- Front, top and rear of a benchtop coil winder's cabinet, which holds the electrics and carries the mechanism.
- Datum: bench under the front edge's middle; x right, y back, z up, in mm.
- Cabinet 480 wide, 560 deep, underside at z 30. Front 142 high, leaning back 2°; top rises at 8°. Flat sides and a floor close it.
- Deck 406 × 558 on top, about 35 kg loaded: M5 screws at x ±186, 18 and 544 up the slope. Parts under it reach x −126 to 163, 74 to 536 up the slope.
- Front: control panel opening 412 × 107, centred 70 up.
- Rear: C14 inlet at x −150, z 90; 16 mm sockets at x 158 and 190, z 62 and 108; fuse holder at x 220, z 85; covered access at x −105 to 130, z 56 to 195, its cover's M4 screws at x −112 and 137, z 49 and 202; M4 cable clips at x 114, z 231, at x 220, z 143 and at x 222, z 233.
- M6 feet: x ±222, y 20 and 540.
- 200 a year.

The hood has to carry a 35 kg deck, 35 × 9.81 = 343 N round its edge, and still leave its top open for what hangs below.

It is one 1.9 mm DC01 sheet, laser-cut and folded, so no weld runs along the two top edges. It is powder coated after the cabinet is welded.

- Width 476.2: the two 1.9 sides cover its ends and bring the cabinet to 480.
- Sills 40 wide are folded under the front and rear walls. They give the feet a flat seat and the floor an 8 mm lap.
- The top opening is 344 wide and runs from 30 to 538 up the slope. The deck's lowest parts pass, and a land 31 wide is left under each side of the deck.
- Feet, deck and rear cover screw into clinch nuts. An M5 thread cut in the sheet would have only 1.9/0.8 = 2.4 turns.
- The inlet, sockets and fuse holder sit in plain cut-outs in the rear wall.

The model, in OpenSCAD:

```openscad
// Cabinet hood.

$fn = 96;

EPS = 0.01;
GAUGE_14 = 1.9;
FLAT_6 = 6.35;
CLEAR_3 = 3.4;
CLINCH_4 = 5.4;  // holes for clinch hardware
CLINCH_5 = 6.4;
CLINCH_6 = 8.7;
WIDTH = 480;
DEPTH = 560;
FRONT_H = 142;
FOOT_H = 30;
LEAN = 2;
SLOPE = 8;
SHEET = GAUGE_14;
SILL = 40;  // flanges under the front and rear walls
FEET = grid([-222, 222], [20, DEPTH - 20]);
BROW = [FRONT_H * sin(LEAN), FOOT_H + FRONT_H * cos(LEAN)];  // y, z of the front top edge
REAR_TOP = BROW[1] + (DEPTH - BROW[0]) * tan(SLOPE);
DECK_T = FLAT_6;
DECK_SCREWS = grid([-186, 186], [18, 544]);
HATCH_W = 344;  // opening under the deck
HATCH_Y = [30, 538];
COVER_LAP = 14;
REAR_HATCH_X = [-130, 105];
HATCH_SILL = 56;
REAR_HATCH_TOP = 195;
WINDOW_W = 412;
WINDOW_H = 107;
WINDOW_Z = 70;
INLET_AT = [150, 90];
SOCKETS = grid([-190, -158], [108, 62]);  // three for the console, then the lamp's
SOCKET_HOLE = 16.2;
FUSE_AT = [-220, 85];  // holder of the 24 V controls' fuse
FUSE_HOLE = 12.2;
LAMP_CLIPS = [[-114, 231], [-220, 143]];
PANEL_CLIP = [-222, 233];
FLOOR_Z = FOOT_H + SHEET;
INLET_SCREWS = grid([-20, 20], [0]);
INLET_CUT = [27.5, 32];
SIDE_CORNERS = [[DEPTH, FOOT_H], [DEPTH, REAR_TOP], BROW, [0, FOOT_H]];
REAR_COVER_SCREWS = grid(
    [REAR_HATCH_X[0] - COVER_LAP / 2, REAR_HATCH_X[1] + COVER_LAP / 2],
    [HATCH_SILL - COVER_LAP / 2, REAR_HATCH_TOP + COVER_LAP / 2]
);

function span(size, middle = 0) = [middle - size / 2, middle + size / 2];
function grid(xs, ys) = [for (y = ys, x = xs) [x, y]];
function shifted(spots, by) = [for (p = spots) p + by];

module on_deck() {
    translate([0, BROW[0], BROW[1]]) rotate([SLOPE, 0, 0]) translate([0, 0, DECK_T]) children();
}

// z points out of the front wall
module on_front() {
    translate([0, 0, FOOT_H]) rotate([90 - LEAN, 0, 0]) children();
}

// z points out of the rear wall and x to the left, so places on it have the opposite x to the cabinet's
module on_rear() {
    translate([0, DEPTH, 0]) rotate([90, 0, 180]) children();
}

module cut_out(z0, z1) {
    translate([0, 0, z0 - EPS]) linear_extrude(z1 - z0 + 2 * EPS) children();
}

module drill(d, z0, z1, spots) {
    for (at = spots)
        translate([at[0], at[1], z0 - EPS]) cylinder(d = d, h = z1 - z0 + 2 * EPS);
}

module oblong(xs, ys, radius) {
    offset(r = radius)
        translate([xs[0] + radius, ys[0] + radius])
            square([xs[1] - xs[0] - 2 * radius, ys[1] - ys[0] - 2 * radius]);
}

module window(size, at, radius) {
    oblong(span(size[0], at[0]), span(size[1], at[1]), radius);
}

// Section of the sheet, bent to an inside radius of one thickness.
module folded() {
    difference() {
        offset(r = 2 * SHEET) offset(delta = -2 * SHEET) polygon(SIDE_CORNERS);
        offset(r = SHEET) offset(delta = -2 * SHEET) polygon(SIDE_CORNERS);
        translate([SILL, FOOT_H - EPS]) square([DEPTH - 2 * SILL, SHEET + 2 * EPS]);
    }
}

// Front wall, top and rear wall in one sheet, with a sill folded under each wall.
module cabinet_hood() {
    difference() {
        rotate([90, 0, 90]) linear_extrude(WIDTH - 2 * SHEET, center = true) folded();

        on_deck() {
            cut_out(-2 * DECK_T, 0) oblong(span(HATCH_W), HATCH_Y, 6);
            drill(CLINCH_5, -2 * DECK_T, 0, DECK_SCREWS);
        }
        on_front() cut_out(-2 * SHEET, SHEET) window([WINDOW_W, WINDOW_H], [0, WINDOW_Z], 1.5);
        drill(CLINCH_6, FOOT_H, FLOOR_Z, FEET);
        on_rear() {
            cut_out(-SHEET, 0) window(INLET_CUT, INLET_AT, 1);  // IEC C14 inlet
            drill(CLEAR_3, -SHEET, 0, shifted(INLET_SCREWS, INLET_AT));
            drill(SOCKET_HOLE, -SHEET, 0, SOCKETS);
            drill(FUSE_HOLE, -SHEET, 0, [FUSE_AT]);
            drill(CLINCH_4, -SHEET, 0, concat(LAMP_CLIPS, [PANEL_CLIP], REAR_COVER_SCREWS));
            cut_out(-SHEET, 0) oblong(REAR_HATCH_X, [HATCH_SILL, REAR_HATCH_TOP], 6);
        }
    }
}

cabinet_hood();
```
